Two of these sit under a robot vacuum, and it charges through them when it drives over a pair of sprung contacts. A contact is 6 mm wide with a flat top 3 mm long; it pushes up with 0.9 N and passes 0.6 A at 19 V. The robot may stop 6 mm off true in any direction. From the centre of the pad's seat, the seat measures 19.4 mm across and 17 mm fore and aft, on the underside of a plastic floor 3.4 mm thick, which may be pierced beside the seat. A ramp moulded on the floor leads the contact onto the pad from the front; its crest begins 8.6 mm ahead of the centre and lies 0.3 mm lower than the seat, and the pad must end short of it. A 1.2 mm lead has to be joined to the pad above that floor. Keep within 24 x 20 mm below and 2 mm of height above. Wet floors are normal. Yearly need: 200,000.

Brass conducts well, takes solder and folds without cracking, and nickel plating keeps the rubbed face clean on damp floors. At 200,000 a year it is stamped from 0.3 mm strip.

The flat face is 19.2 x 17 mm. With a 6 mm contact that leaves 6.6 mm to each side, and with its 3 mm top 7 mm fore and aft, so the whole contact still bears at the limits of parking.

A tab 5 mm wide rises at each side, just outside the seat. The tabs pass through the floor and are folded inward over it by nearly 3 mm. The space between face and fold is 3.4 mm, the floor's own thickness, so the pad is held without screws or glue. Either fold also gives a flat place above the floor for soldering the lead. The corners are rounded by 0.8 mm, so that they don't catch on the contact. The front edge ends 0.1 mm short of the ramp, and the face is level with the ramp's crest, so the contact slides on without a step.

The model, in CadQuery:

```python
"""Charging pad, folded as fitted. The origin is the middle of the rubbed face, 0.3 below the seat; z points up into the robot."""

import cadquery as cq

SKIN = 3
BELLY = 11
FLOOR = BELLY + SKIN
PAD_W = 21
PAD_L = 17
PAD_T = 0.3
PAD_Z = 10.3
PAD_TAB = 5
PAD_FOLD = 3

side = PAD_W / 2  # outer face of the upright
top = FLOOR - PAD_Z + PAD_T  # upper face of the folded end
bend = 2 * PAD_T  # outside bend radius; the inside one is PAD_T

pad = (
    cq.Workplane("XY")
    .box(PAD_W - 4 * PAD_T - 0.6, PAD_L, PAD_T, centered=(True, True, False))
    .edges("|Z")
    .fillet(0.8)
)

# folded over inside the chassis
tab = (
    cq.Workplane("XZ")
    .moveTo(0, 0)
    .lineTo(side - bend, 0)
    .tangentArcPoint((side, bend), relative=False)
    .lineTo(side, top - bend)
    .tangentArcPoint((side - bend, top), relative=False)
    .lineTo(side - bend - PAD_FOLD, top)
    .lineTo(side - bend - PAD_FOLD, top - PAD_T)
    .lineTo(side - bend, top - PAD_T)
    .tangentArcPoint((side - PAD_T, top - bend), relative=False)
    .lineTo(side - PAD_T, bend)
    .tangentArcPoint((side - bend, PAD_T), relative=False)
    .lineTo(0, PAD_T)
    .close()
    .extrude(PAD_TAB / 2, both=True)
)

result = pad.union(tab).union(tab.mirror("YZ"))
```
